The front shield carries a servo motor on its machine and holds the shaft's fixed bearing. Take the mounting face as zero, rearwards positive.

- Machine: 130 mm square flange, 110 h7 pilot 5 mm high, four M8 bolts on a 145 mm circle at 45°.
- Housing: joint face at 14, bore 118 mm, four M5 socket screws on a 136 mm circle, 14° anticlockwise from the bolts, seen from behind. Their heads must lie below the mounting face. O-ring cord 1.5 mm.
- Bearing 25 x 52 x 15 from 5.5 to 20.5. Its outer ring stands 0.2 mm proud under a retainer with four M4 screws on a 62 mm circle.
- Shaft seal 40 mm across, from -3.5 to 3.5. A circlip 33 mm across is fitted through its opening.
- Winding heads start at 21, outside 78 mm.

The bearing passes on 751 N across and up to 220 N along the shaft. Oil mist outside. We make 10,000 a year.

At 10,000 a year this is a pressure die casting in A380, with pilot, spigot, seal seat and bearing seat turned afterwards. Solid, the flange would be a 14 mm slab, slow to freeze and heavy. So I core its corners from behind down to a 4.5 mm skin and leave bosses round the bolts and screws.

The middle is a 4.5 mm web behind a recess 99 mm across, with four ribs on each side that carry the bearing's load out to the flange. The bearing sits in a 60 mm boss, against a shoulder of 45 mm. The boss ends at 20.3, which leaves the ring its 0.2 mm for the retainer.

The seal's seat ends on a floor at 3.5 with a 36 mm opening, so the circlip passes. Screw heads sink 7 mm: 5 mm of head and 1.6 mm of spring washer stay 0.4 mm below the face. The spigot's groove is 1.2 mm deep and squeezes the O-ring by a fifth.

CAD program (CadQuery, mm):

```python
"""Front shield."""

import math
import cadquery as cq

FRAME = 130
STOCK = 0.6  # on the turned faces
LEAD_IN = 0.5
DRAFT = 1.5
LIGHT_DRAFT = 1
CORE_DRAFT = 3
PIN_DRAFT = 2
CAST_FILLET = 1
EDGE_BREAK = 0.4
SHIELD_FILLET = 1.5
PITCH = {3: 0.5, 4: 0.7, 5: 0.8, 6: 1}
CLEARANCE = {3: 3.4, 4: 4.5, 5: 5.5}
DRILL_POINT = 118
FLANGE_T = 14
FLANGE_CORNER = 9
PILOT_D, PILOT_H = 109.98, 5
MOUNT_CIRCLE, MOUNT_HOLE = 145, 9
RECESS_D, RECESS_DEPTH = 99, 4
HUB_D, HUB_H = 63.5, 4
FRONT_RIB = 3.5
FRONT_WEB, TROUGH_W, TROUGH_FLOOR = 4.5, 3.2, 3.5  # the web follows the recess, and dips behind the pilot ring
SHIELD_SCREW_CIRCLE, SHIELD_SCREW_ANGLE = 136, 59
FRONT_SINK_D, FRONT_SINK = 10.5, 7
SPIGOT_H, SPIGOT_WALL, SPIGOT_PLAY = 5, 2.8, 0.04
O_GROOVE_AT, O_GROOVE_W, O_GROOVE_DEPTH = 1.5, 2, 1.2
SEAL_OD = 40
SEAL_FLOOR = 3.5
SEAL_LIP_D = 36
FRONT_BEARING = (25, 52, 15)  # 6205, the fixed bearing
FRONT_BEARING_AT = 5.5
FRONT_BEARING_END = FRONT_BEARING_AT + FRONT_BEARING[2]
FRONT_SEAT_D = FRONT_BEARING[1] + 0.01  # H7
FRONT_SHOULDER_D, SHOULDER_RELIEF = 45, 0.5
BEARING_NIP = 0.2  # the outer ring stands so far out of its seat, and the retainer clamps it with 1 kN or more
FRONT_BOSS_D, FRONT_BOSS_END = 60, FRONT_BEARING_END - BEARING_NIP
RETAINER_CIRCLE = 62
RETAINER_THREAD = 9.5
RETAINER_DRILL = 11.5
HUB_POCKET_D, HUB_POCKET_FLOOR, SHOULDER_LAND = 44.4, 0, 6  # cored between the four lands of the bearing's shoulder
INNER_RIB, RIM_WALL, RING_D, SOLID_FLAT, POCKET_CORNER = 3.5, 2.2, 122, 22, 1  # the flange's corners are cored from behind
FLANGE_POCKET_FLOOR, MOUNT_BOSS_D, SINK_BOSS_D = 4.5, 15, 14.6
FRONT_REGISTER = 118
SCREW_BOSS_D = {3: 7, 4: 9}


def polar(r, angle):
    return r * math.cos(math.radians(angle)), r * math.sin(math.radians(angle))


def lean(height, angle=DRAFT):
    return height * math.tan(math.radians(angle))


def turned(points):
    """Corners (r, z) or (r, z, radius), revolved about z."""
    section = cq.Sketch().face(cq.Wire.makePolygon([cq.Vector(p[0], p[1]) for p in points], close=True))
    for r, z, radius in (p for p in points if len(p) > 2):
        section = section.vertices(cq.selectors.NearestToPointSelector((r, z, 0))).fillet(radius).reset()
    return cq.Workplane("XZ").placeSketch(section).revolve(360, (0, 0, 0), (0, 1, 0))


def rounded_square(side, radius):
    return cq.Sketch().rect(side, side).vertices().fillet(radius).reset()


def round_corners(sketch, radius):
    """Fillets the sharp corners of a sketch, not the points where its edges run on smoothly."""
    edges = sketch.reset().edges().vals()

    def is_sharp(vertex):
        ways = [edge.tangentAt(end) for edge in edges for end in (0, 1) if (edge.positionAt(end) - vertex.Center()).Length < 1e-4]
        return ways[0].cross(ways[1]).Length > 0.01

    return sketch.reset().vertices().filter(is_sharp).fillet(radius).reset()


def copies(tool, points, z=0):
    """The same body at several points of a height."""
    body = tool.val()
    return cq.Workplane("XY", origin=(0, 0, z)).pushPoints(points).eachpoint(lambda loc: body.moved(loc), True)


def tapped_hole(size, thread, drilled):
    """The room of a blind tapped hole, from z = 0 down."""
    r, core = size / 2, (size - PITCH[size]) / 2
    return turned([(0, 0), (r, 0), (r, -thread), (core, -thread), (core, -drilled), (0, -drilled - lean(core, 90 - DRILL_POINT / 2))])


def core_pin(d, start, end):
    """The room that a drafted pin of the die leaves, d across at its root."""
    tip = d / 2 - lean(abs(end - start), PIN_DRAFT)
    return turned([(0, start), (d / 2, start), (tip, end), (0, end)])


def pockets(inner, outer, rib, depth, turn, draft=CORE_DRAFT, blend=SHIELD_FILLET):
    """The room between four ribs, from z = 0 down, drafted and blended at the floor."""
    mouths = (
        cq.Sketch()
        .circle(outer)
        .circle(inner, mode="s")
        .rect(3 * outer, rib, turn, mode="s")
        .rect(3 * outer, rib, turn + 90, mode="s")
        .clean()
    )
    mouths = round_corners(mouths, blend + lean(depth, draft) + 0.2)
    return cq.Workplane("XY").placeSketch(mouths).extrude(-depth, taper=draft).edges("<Z").fillet(blend)


def corner_pockets(rim, bosses, ribs, depth):
    """The room between a shield's rim and its round middle, less bosses (across, centre) and ribs (from, to), from z = 0 down."""
    mouths = (
        rim.circle(RING_D / 2, mode="s")
        .rect(FRAME, SOLID_FLAT, mode="s")
        .rect(FRAME, SOLID_FLAT, 90, mode="s")
        .clean()
    )
    for d, centre in bosses:
        mouths = mouths.push([centre]).circle(d / 2, mode="s").reset().clean()
    for (x0, y0), (x1, y1) in ribs:
        length, angle = math.hypot(x1 - x0, y1 - y0), math.degrees(math.atan2(y1 - y0, x1 - x0))
        mouths = mouths.push([((x0 + x1) / 2, (y0 + y1) / 2)]).slot(length, INNER_RIB, angle, mode="s").reset().clean()
    mouths = round_corners(mouths, POCKET_CORNER)
    return cq.Workplane("XY").placeSketch(mouths).extrude(-depth, taper=PIN_DRAFT).edges("<Z").fillet(POCKET_CORNER / 2)


def post(d, height):
    """A drafted boss from z = 0 up, d across at its top."""
    return turned([(0, 0), (d / 2 + lean(height, PIN_DRAFT), 0), (d / 2, height), (0, height)])


def spokes(inner, outer, height, turn):
    """Four drafted ribs from z = 0 up."""
    return (
        cq.Workplane("XY")
        .polarArray((inner + outer) / 2, turn, 360, 4)
        .rect(outer - inner, INNER_RIB + 2 * lean(height, PIN_DRAFT))
        .extrude(height, taper=PIN_DRAFT)
    )


def rim_at(piece, z):
    """The outer edges of the widest flat face at a height."""
    faces = [face for face in piece.faces("|Z").vals() if abs(face.Center().z - z) < 0.01]
    return piece.newObject(max(faces, key=lambda face: face.Area()).outerWire().Edges())


def around(circle, count, start):
    return [polar(circle / 2, start + k * 360 / count) for k in range(count)]


MOUNT_HOLES = around(MOUNT_CIRCLE, 4, 45)
SHIELD_SCREWS = around(SHIELD_SCREW_CIRCLE, 4, SHIELD_SCREW_ANGLE)
RETAINER_SCREWS = around(RETAINER_CIRCLE, 4, 0)
UNDERSIDE = cq.Workplane("YX")  # looks down, with x and y swapped


def spigot_profile(register, face, way):
    """Corners (r, z) of a shield's spigot with its O-ring groove, from the joint face outward."""
    r, floor = (register - SPIGOT_PLAY) / 2, register / 2 - O_GROOVE_DEPTH
    steps = [(r, 0), (r, O_GROOVE_AT), (floor, O_GROOVE_AT), (floor, O_GROOVE_AT + O_GROOVE_W), (r, O_GROOVE_AT + O_GROOVE_W), (r, SPIGOT_H - LEAD_IN), (r - LEAD_IN, SPIGOT_H)]
    return [(radius, face + way * z) for radius, z in steps]


def front_shield_casting():
    pilot, recess, hub, boss = PILOT_D / 2 + STOCK, RECESS_D / 2, HUB_D / 2, FRONT_BOSS_D / 2
    spigot, inside = FRONT_REGISTER / 2 + STOCK, FRONT_REGISTER / 2 - SPIGOT_WALL
    web, back, spigot_end, boss_end = RECESS_DEPTH + FRONT_WEB, FLANGE_T + STOCK, FLANGE_T + SPIGOT_H, FRONT_BOSS_END + STOCK
    seal, seat, lip, shoulder = SEAL_OD / 2 - STOCK, FRONT_BEARING[1] / 2 - STOCK, SEAL_LIP_D / 2 - STOCK, FRONT_BEARING_AT + STOCK
    trough, seat_root = inside - lean(spigot_end - TROUGH_FLOOR, PIN_DRAFT), seat - lean(boss_end - shoulder)
    rim = RIM_WALL + lean(FLANGE_T, LIGHT_DRAFT)
    casting = (
        cq.Workplane("XY", origin=(0, 0, -STOCK))
        .placeSketch(rounded_square(FRAME, FLANGE_CORNER))
        .extrude(FLANGE_T + 2 * STOCK, taper=LIGHT_DRAFT)
        .cut(cq.Workplane("XY").cylinder(4 * FLANGE_T, inside + 1))
    )
    # pilot ring, hub, bearing boss, web and spigot
    casting = casting.union(turned([
        (inside + 2, -STOCK), (pilot, -STOCK), (pilot - lean(PILOT_H), -PILOT_H), (recess, -PILOT_H), (recess - lean(PILOT_H - HUB_H, CORE_DRAFT), -HUB_H),
        (seal, -HUB_H), (seal - lean(HUB_H + SEAL_FLOOR), SEAL_FLOOR - STOCK), (lip, SEAL_FLOOR - STOCK), (lip - 0.1, shoulder), (seat_root, shoulder), (seat, boss_end),
        (boss, boss_end), (boss + lean(boss_end - web), web, SHIELD_FILLET), (trough - TROUGH_W - lean(web - TROUGH_FLOOR, CORE_DRAFT), web, CAST_FILLET),
        (trough - TROUGH_W, TROUGH_FLOOR, CAST_FILLET), (trough, TROUGH_FLOOR, CAST_FILLET), (inside, spigot_end), (spigot, spigot_end), (spigot + lean(SPIGOT_H), FLANGE_T)]))
    # four ribs behind the web, with the bosses of the retainer's screws
    casting = casting.union(spokes(boss, inside + 1.5, FLANGE_T - TROUGH_FLOOR, 0).translate((0, 0, TROUGH_FLOOR - 1)))
    casting = casting.union(copies(post(SCREW_BOSS_D[4], boss_end - web + 1), RETAINER_SCREWS, web - 1))
    # four ribs across the recess
    casting = casting.cut(
        pockets(hub, recess - 0.1, FRONT_RIB, HUB_H + RECESS_DEPTH, 45).rotate((0, 0, 0), (1, 0, 0), 180).translate((0, 0, -HUB_H))
    )
    # hub, corners and holes are cored
    casting = casting.cut(
        pockets(HUB_POCKET_D / 2, seat_root + 0.05, SHOULDER_LAND, shoulder - HUB_POCKET_FLOOR, 0, CORE_DRAFT, CAST_FILLET / 2).translate((0, 0, shoulder))
    )
    corners = rounded_square(FRAME - 2 * rim, FLANGE_CORNER - rim)
    bosses = [*[(MOUNT_BOSS_D, p) for p in MOUNT_HOLES], *[(SINK_BOSS_D, p) for p in SHIELD_SCREWS]]
    ribs = [*zip(around(FRONT_REGISTER, 4, 45), around(1.5 * FRAME, 4, 45)), *zip(MOUNT_HOLES, SHIELD_SCREWS)]
    return (
        casting.cut(corner_pockets(corners, bosses, ribs, back - FLANGE_POCKET_FLOOR).translate((0, 0, back)))
        .cut(copies(core_pin(MOUNT_HOLE - STOCK, back, -STOCK), MOUNT_HOLES))
        .cut(copies(core_pin(FRONT_SINK_D - STOCK, -STOCK, FRONT_SINK - STOCK), SHIELD_SCREWS))
        .cut(copies(core_pin(3, boss_end, boss_end - RETAINER_THREAD), RETAINER_SCREWS))
    )


pilot, seal, seat, lip = PILOT_D / 2, SEAL_OD / 2, FRONT_SEAT_D / 2, SEAL_LIP_D / 2
relief, face = FRONT_BEARING_AT - SHOULDER_RELIEF, RETAINER_CIRCLE / 2 + SCREW_BOSS_D[4]
shield = front_shield_casting()
# mounting face and pilot; joint face and spigot
shield = shield.cut(turned([(pilot - LEAD_IN, -PILOT_H), (pilot, LEAD_IN - PILOT_H), (pilot, 0), (FRAME, 0), (FRAME, -PILOT_H)]))
shield = shield.cut(turned([(FRAME, FLANGE_T), *spigot_profile(FRONT_REGISTER, FLANGE_T, 1), (FRAME, FLANGE_T + SPIGOT_H)]))
shield = rim_at(shield, 0).chamfer(EDGE_BREAK)
# seal seat, bearing seat and the face for the retainer
shield = shield.cut(turned([
    (0, -HUB_H), (seal + LEAD_IN, -HUB_H), (seal, LEAD_IN - HUB_H), (seal, SEAL_FLOOR), (lip, SEAL_FLOOR), (lip, relief), (FRONT_SHOULDER_D / 2 - SHOULDER_RELIEF, relief),
    (FRONT_SHOULDER_D / 2, FRONT_BEARING_AT), (seat, FRONT_BEARING_AT), (seat, FRONT_BOSS_END - LEAD_IN), (seat + LEAD_IN, FRONT_BOSS_END),
    (face, FRONT_BOSS_END), (face, FRONT_BOSS_END + STOCK), (0, FRONT_BOSS_END + STOCK)]))
shield = (
    shield.copyWorkplane(UNDERSIDE)
    .pushPoints([(y, x) for x, y in MOUNT_HOLES])
    .cskHole(MOUNT_HOLE, MOUNT_HOLE + 2 * EDGE_BREAK, 90, FLANGE_T)
)
shield = (
    shield.copyWorkplane(UNDERSIDE)
    .pushPoints([(y, x) for x, y in SHIELD_SCREWS])
    .cboreHole(CLEARANCE[5], FRONT_SINK_D, FRONT_SINK)
)
shield = (
    shield.copyWorkplane(UNDERSIDE)
    .pushPoints([(y, x) for x, y in SHIELD_SCREWS])
    .cskHole(FRONT_SINK_D, FRONT_SINK_D + 2 * EDGE_BREAK, 90, FRONT_SINK)
)
shield = shield.cut(copies(tapped_hole(4, RETAINER_THREAD, RETAINER_DRILL), RETAINER_SCREWS, FRONT_BOSS_END))

result = shield
```
